- One of two walls that hold the upper pin of a wheel's spring damper, on a small robot.
- Datum: the pin's end face, on the pin's axis. x points away from the damper, y forward, z up.
- The pin is 10 mm across with an M6 thread in its end.
- A flat steel plate lies at z −72. It has M6 threads at x 16, y 8 and y 32.
- An M6 cap head, 10 across, stands on that plate at x 9, y −12.
- The damper pushes forward and up, 55° above level, with 155 N at full stroke. This wall takes half.
- Indoors, with wet floors below.
- 1,600 a year.

Half of 155 N is 78 N, which pulls with 64 N upward and 44 N forward. I use a folded angle in 3 mm S235. It is laser-cut, bent once, drilled in a jig and zinc plated against floor water.

The foot is 25 mm long and 44 mm wide. It starts only 2 mm behind the pin's axis, which leaves 5 mm to the neighbouring screw head, so most of it lies ahead of the pin. The upright therefore leans back as it rises to reach the axis.

Both pulls together load the rear screw most: (64 N × 42 mm + 44 N × 72 mm) / 34 mm = 172 N. With a lever of 14.5 mm, half the foot's width less its 6.6 mm hole sees about 110 MPa, under half of the steel's yield. At the top, a 6.6 mm hole passes an M6 screw that clamps the wall against the pin's end.

CAD program (OpenSCAD, mm):

```openscad
// Right cheek. x = 0 is the pin's end face, as in the brief, but y counts from the wheel's axle and z from the floor: the pin's axis lies at y 102.2, z 176.

$fn = 96;
eps = 0.1;

BASE_Z = 98;
BASE_T = 6;
BASE_TOP = BASE_Z + BASE_T;
LOW_EYE = [42, 90];
DAMPER_L = 105;
DAMPER_LEAN = 55;
CHEEK_T = 3;
CHEEK_Y = [100, 144];
CHEEK_FOOT = 25;
CHEEK_SCREW = 16;
CHEEK_SCREW_Y = [CHEEK_Y[0] + 10, CHEEK_Y[1] - 10];
CLEAR = 6.6;  // M6

TOP_EYE = LOW_EYE + DAMPER_L * [cos(DAMPER_LEAN), sin(DAMPER_LEAN)];

function unit(v) = v / norm(v);

// The points of an arc of radius r that rounds a corner between its neighbours.
function corner_arc(before, corner, after, r) =
    let (
        back = unit(before - corner),
        on = unit(after - corner),
        half = acos(back * on) / 2,
        centre = corner + unit(back + on) * r / sin(half),
        start = corner + back * r / tan(half) - centre,
        from = atan2(start[1], start[0]),
        turn = (on[0] * back[1] - on[1] * back[0] > 0 ? 1 : -1) * (180 - 2 * half),
        steps = ceil(abs(turn) * $fn / 360)
    )
    [for (k = [0 : steps]) centre + r * [cos(from + turn * k / steps), sin(from + turn * k / steps)]];

// A polygon whose corners are rounded, by one radius for each corner.
module rounded(points, radii) {
    n = len(points);
    polygon([
        for (i = [0 : n - 1])
            each radii[i] == 0
                ? [points[i]]
                : corner_arc(points[(i + n - 1) % n], points[i], points[(i + 1) % n], radii[i])
    ]);
}

// The section of a sheet that is bent at a radius of one thickness.
module folded(top, bottom, foot, t) {
    rounded([[0, top], [0, bottom], [foot, bottom], [foot, bottom + t], [t, bottom + t], [t, top]],
            [0, 2 * t, 0, 0, t, 0]);
}

module outline() {
    difference() {
        rounded([[CHEEK_Y[0], BASE_TOP - 1],
                 [CHEEK_Y[1], BASE_TOP - 1],
                 [CHEEK_Y[1], BASE_TOP + 24],
                 TOP_EYE + [8, 12],
                 TOP_EYE + [-16, 12],
                 [CHEEK_Y[0], BASE_TOP + 20]],
                [0, 0, 10, 10, 8, 6]);
        translate(TOP_EYE)
            circle(d = CLEAR);
    }
}

difference() {
    intersection() {
        translate([0, 160, 0])
            rotate([90, 0, 0])
                linear_extrude(100)
                    folded(TOP_EYE[1] + 20, BASE_TOP, CHEEK_FOOT, CHEEK_T);
        translate([-eps, 0, 0])
            rotate([90, 0, 90])
                linear_extrude(CHEEK_FOOT + 2 * eps)
                    outline();
    }
    for (y = CHEEK_SCREW_Y)
        translate([CHEEK_SCREW, y, BASE_TOP])
            cylinder(d = CLEAR, h = 8, center = true);
}
```
